An idler for a hand-lifted, counterbalanced head. It turns a roller chain through 90 degrees and passes on no torque.

Chain: 04C, 6.35 mm pitch, 3.3 mm rollers, 3.2 mm between the inner plates, pulling with 87 N. The straight run must leave 12.3 mm from the axle's centre, because it hangs down the middle of a tube.

The idler turns on a bronze bush, 9.03 mm outside and 12.3 mm long, which is pressed into it. Bush and idler run between two steel cheeks 13 mm apart; only the bush should rub on them. Within that gap, a radius of 20 mm round the axle is free.

It makes a few turns at each lift, thirty lifts a day, in a room with paint dust and little oil. Each machine has two, so 800 a year.

The 12.3 mm offset settles the tooth count. For 6.35 mm pitch, 3.175 / sin(180° / 12) = 12.27 mm, so it has 12 teeth.

It is turned from C45 bar, which wears better under the rollers than plain mild steel, and the teeth are then milled. Each roller seat has a 1.72 mm radius: 0.07 mm more than the roller, and large enough for a 3 mm cutter. Teeth 2.8 mm wide leave 0.2 mm to each inner plate. The outside diameter is 27.4 mm.

A 15 mm hub leaves a 3 mm wall round the 9 mm bore, enough to hold the pressed bush. The hub is 12 mm long, so the bush stands 0.15 mm proud at each end and meets the cheeks first. A black finish adds next to nothing to the tooth form.

The model, in OpenSCAD:

```openscad
// Sprocket.

$fn = 96;

CHAIN_P = 6.35;
TEETH = 12;
SEAT_R = 1.72;
SPROCKET_D = 27.4;
TOOTH_W = 2.8;
HUB_D = 15;
HUB_W = 12;
PITCH_R = CHAIN_P / 2 / sin(180 / TEETH);
IDLER_BUSH_D = 9;
eps = 0.01;

// Each flank is an arc about the next roller's seat.
module tooth() {
    intersection_for(side = [1, -1])
        rotate(side * 180 / TEETH)
            translate([PITCH_R, 0])
                circle(r = CHAIN_P - SEAT_R);
}

module tooth_outline() {
    difference() {
        intersection() {
            union() {
                circle(r = PITCH_R, $fn = TEETH);
                for (i = [0 : TEETH - 1])
                    rotate((i + 0.5) * 360 / TEETH)
                        tooth();
            }
            circle(d = SPROCKET_D);
        }
        for (i = [0 : TEETH - 1])
            rotate(i * 360 / TEETH)
                translate([PITCH_R, 0])
                    circle(r = SEAT_R);
    }
}

module sprocket() {
    difference() {
        union() {
            linear_extrude(height = TOOTH_W, center = true)
                tooth_outline();
            cylinder(d = HUB_D, h = HUB_W, center = true);
        }
        cylinder(d = IDLER_BUSH_D, h = HUB_W + 2 * eps, center = true);
    }
}

sprocket();
```
